Two equal cheeks form a fork that hangs a wheel gripper on an M12 bolt. Please design the cheek.

The fork stands on a round steel flange, 104 mm across and 8 thick. Datum is the centre of its top face. The bolt crosses 22 mm above it. The cheeks' inner faces are 11 mm either side of the centre; between them hangs a 20 mm tongue with a 40 mm round shim on each side.

Four M6 screw heads, 10 mm across, stand on the flange 22 mm along the cheeks and 31 mm out from the centre. One M10 head, 16 mm across, stands between the cheeks, 36 mm along and 2 mm off the middle. All must stay reachable from above.

The fork carries 1.1 kN and a hand-made twist of 27 N m about the upright axis. Quantity: 300 a year, two for each gripper.

Each cheek carries only 0.55 kN downwards. The twist is harder on it: 27 N m across a 40 mm shim pushes one side of the cheek outward with about 675 N, 22 mm above its foot. With half the foot's width taking that, 8 mm of S235 sees some 40 MPa.

The foot is 70 mm wide, which gives a long weld and still leaves 13 mm of flange beyond each end. At 8 mm thick the outer face stays 7 mm from the M6 heads. The flat inner face passes the M10 head by 1 mm, so nothing may stand out from it there. The shim's edge comes within 2 mm of the flange, so the weld can't run inside either: it lies along the outer face alone. A fillet with a 4 mm throat would stay 1 mm clear of the M6 heads, but half its length sees some 160 MPa from the same push, against a yield of 235 MPa. The push also pulls the fillet's root open, and hands twist the gripper again and again, so it could crack there. The square foot drawn here must therefore change: its outer edge needs a 45° bevel, 7 mm deep, filled with weld. That 7 mm throat sees some 52 MPa, and the last 1 mm, left square, keeps the weld from running through to the inner face.

The cheek reaches 22 mm above the bolt, with its upper corners rounded to 30 mm. It is a flat laser-cut plate. At this thickness the 12.5 mm bolt hole is cut too, so only the foot's bevel is left to do before welding and painting.

CAD program (OpenSCAD, mm):

```openscad
// Clevis lug. The origin is on the bolt's axis, 22 above the flange's top face; y points up and z runs through the thickness.

$fn = 96;

PIVOT_HOLE = 12.5;
MAST_PLATE_T = 8;
CLEVIS_Z = -950;
CLEVIS_LUG_T = 8;
COLLAR_Z = -1009;
COLLAR_H = 27;
HANGER_TRAVEL = 2;
CLEVIS_FLOOR = COLLAR_Z + COLLAR_H + HANGER_TRAVEL + MAST_PLATE_T;

width = 70;
foot = CLEVIS_Z - CLEVIS_FLOOR;
top = 22;
radius = 30;
t = CLEVIS_LUG_T;
hole = PIVOT_HOLE;

// Points of an arc from angle a0 to angle a1.
function arc(centre, r, a0, a1) =
    [for (a = [a0 : 360 / $fn : a1]) centre + r * [cos(a), sin(a)]];

module outline() {
    polygon(concat(
        [[-width / 2, -foot], [width / 2, -foot]],
        arc([width / 2 - radius, top - radius], radius, 0, 90),
        arc([-width / 2 + radius, top - radius], radius, 90, 180)
    ));
}

linear_extrude(t)
    difference() {
        outline();
        circle(d = hole);
    }
```
